A pool robot is switched on by a magnet, Ø6 × 5, that swings by 84° over the roof of a sealed housing, and this part carries the magnet on the hand lever's shaft. From the shaft's axis and the lever's seat, with the lever's tab at 0°, the magnet belongs at radius 9.3 and 138°, with its lower face at z = −9; the shaft is Ø7 and has two flats 5.8 mm apart, parallel to the tab, from z = −2.7 to its end at −7.0, where there is a pilot for a 2.9 mm screw. The wall above ends at z = −2.55 and the housing's roof lies at −11.65. The space is flooded with chlorinated water, which eats bare magnets. Yearly need: 60,000.

Keeping water off the magnet shapes this part. The magnet stands in a cup of Ø6.6, open at the top and 6.3 mm deep. That leaves room for epoxy round it and 1.3 mm over it. The cup's floor is 1.2 mm thick and passes 1.4 mm above the housing's roof.

The arm is 10 mm wide and 4.3 mm thick, as long as the shaft's flats, so a washer and screw at the shaft's end can hold it. The hole has the same two flats with 0.1 mm of play a side, which fixes the magnet's angle to the lever, provided that the arm isn't fitted half a turn out. So it must be fitted with the lever at off: there the outer cover's wall stands 7.8 mm behind the shaft's axis and stops a reversed arm, which would reach 9.3 + 5 = 14.3 mm.

ABS doesn't disturb the magnet's field and bonds well to epoxy. The arm is injection moulded and parted on its top face; the core forms the cup.

The part in OpenSCAD (millimetres):

```openscad
// Magnet arm.

$fn = 96;

DRAFT = 1;
END_PLAY = 0.15;  // at each end of a moulded pivot
KINGPIN_D = 7;
SKIN = 2.4;
ARM_Z = -SKIN - 2 * END_PLAY;
ARM_T = 4.3;
ARM_FLATS = 5.8;
MAGNET = [6, 5];
MAGNET_R = 9.3;
MAGNET_ANGLE = 138;
MAGNET_Z = -9;
MAGNET_CUP = 6.6;
eps = 0.01;

// Round boss, pin or hole: d across at z0, narrowing down to z1.
module peg(d, z0, z1, draft = DRAFT) {
    translate([0, 0, z1])
        cylinder(h = z0 - z1, d1 = d - 2 * (z0 - z1) * tan(draft), d2 = d);
}

// The two flats at the end of the lever's shaft.
module lever_key(grow) {
    translate([0, 0, ARM_Z - ARM_T - eps])
        linear_extrude(ARM_T + 2 * eps)
            intersection() {
                circle(KINGPIN_D / 2 + grow);
                square([10, ARM_FLATS + 2 * grow], center = true);
            }
}

// Swings the magnet over the sealed housing's roof, from beside the reed contact that lies under it to one end of that contact
difference() {
    rotate([0, 0, MAGNET_ANGLE])
        difference() {
            union() {
                hull()
                    for (x = [0, MAGNET_R])
                        translate([x, 0, 0])
                            peg(10, ARM_Z, ARM_Z - ARM_T);
                translate([MAGNET_R, 0, 0])
                    peg(MAGNET[0] + 3, ARM_Z, MAGNET_Z - 1.2);
            }
            translate([MAGNET_R, 0, 0])
                peg(MAGNET_CUP + 2 * eps * tan(0.6), ARM_Z + eps, MAGNET_Z, 0.6);
        }
    lever_key(0.1);
}
```
